In a servo's gear train, this wheel drives the pinion that turns the output gear. It sees 118 N at its teeth in a stall, about 36 N for long spells, and at most 263 rpm.

Measured in mm from the shoulder of the pinion that carries it, downward negative:
- Driving pinion: 9 teeth, module 0.3, 25°, shift +0.45, root Ø2.22, axis 5.1 away, teeth from −1.60 to +0.12
- Carrying pinion: 8 teeth, module 0.4, shift +0.5, turned down to Ø3.41 ±0.004 below the shoulder; root fillets reach Ø2.76
- A wheel on the next pin has its top face at −1.60, and the output wheel starts at +0.15; touch neither
- Output shaft, Ø3.2, stands 5.85 from the wheel's axis
- The joint must carry 0.44 N·m in both directions
- 5,000 a year, in grease

The wheel fills the height it is given. Between its neighbours there is 1.75, and a face of 1.45 leaves 0.15 on each side. Even so, a stall presses the flanks to about 2,800 MPa and the lasting load to about 1,540 MPa. Only case-hardened steel comes near that, with an endurance limit of about 1,500, so 16MnCr5 is used. Stalls will wear it, and so in time will the lasting load, which is just over the limit. To carry that load, the wheel and its driving pinion must be made and hardened to grade ME of ISO 6336-5, whose limit of about 1,650 is 7% above 1,540. Stalls will wear them even so.

Centres 5.1 apart at module 0.3 give 25 teeth against 9. With a shift of −0.45 and a tip of Ø7.8, it passes the output shaft by 0.35.

Eight keys, broached to the carrying pinion's form, share 0.44 N·m: 35 N on 0.36 mm² each, or 97 MPa. The hole between them is Ø2.9 to clear the root fillets. The bore's Ø3.40 ±0.004 limits the press to 0.018, because a hardened wheel forced on harder could crack.

The part in CadQuery (millimetres):

```python
"""Last wheel; z = 0 is its underside, 1.45 below the shoulder of the pinion that carries it."""

from math import acos, cos, pi, radians, sin, tan
import cadquery as cq

PRESSURE_ANGLE, TOOTH_PLAY = 25, 0.006  # with the play on the pins, 1 degree of backlash at the output at most
FINE, COARSE, SHIFT = 0.3, 0.4, 0.45  # modules; pinions are shifted out and wheels in
WHEEL_CD = dict(module=FINE, teeth=25, shift=-SHIFT)
WHEEL_TIP_D = 7.8
PINION_D = dict(module=COARSE, teeth=8, shift=0.5)
PINION_STUB_D, PINION_PILOT_D = 3.4, 2.9
LAST_WHEEL_W = 1.45


def polar(r, angle):
    return r * cos(angle), r * sin(angle)


def gear_outline(module, teeth, shift, tip_d):
    """Involute teeth with rounded roots; the first tooth points along +x."""
    angle, pitch_r = radians(PRESSURE_ANGLE), module * teeth / 2
    base_r, root_r, tip_r = pitch_r * cos(angle), pitch_r - module * (1.25 - shift), tip_d / 2
    thickness = module * (pi / 2 + 2 * shift * tan(angle)) - TOOTH_PLAY

    def half(r):
        roll = acos(min(1, base_r / r))
        return thickness / (2 * pitch_r) + tan(angle) - angle - tan(roll) + roll

    foot_r, mid_r, step = root_r + module / 5, (base_r + tip_r) / 2, 2 * pi / teeth
    outline = cq.Workplane("XY").moveTo(*polar(foot_r, -half(foot_r)))
    for centre in (k * step for k in range(teeth)):
        outline = (
            outline.lineTo(*polar(base_r, centre - half(base_r)))
            .threePointArc(polar(mid_r, centre - half(mid_r)), polar(tip_r, centre - half(tip_r)))
            .threePointArc(polar(tip_r, centre), polar(tip_r, centre + half(tip_r)))
            .threePointArc(polar(mid_r, centre + half(mid_r)), polar(base_r, centre + half(base_r)))
            .lineTo(*polar(foot_r, centre + half(foot_r)))
            .threePointArc(polar(root_r, centre + step / 2), polar(foot_r, centre + step - half(foot_r)))
        )
    return outline.close()


width = LAST_WHEEL_W

result = (
    gear_outline(**WHEEL_CD, tip_d=WHEEL_TIP_D)
    .extrude(width)
    .cut(gear_outline(**PINION_D, tip_d=PINION_STUB_D).extrude(width))
    .cut(cq.Workplane("XY").circle(PINION_PILOT_D / 2).extrude(width))
)
```
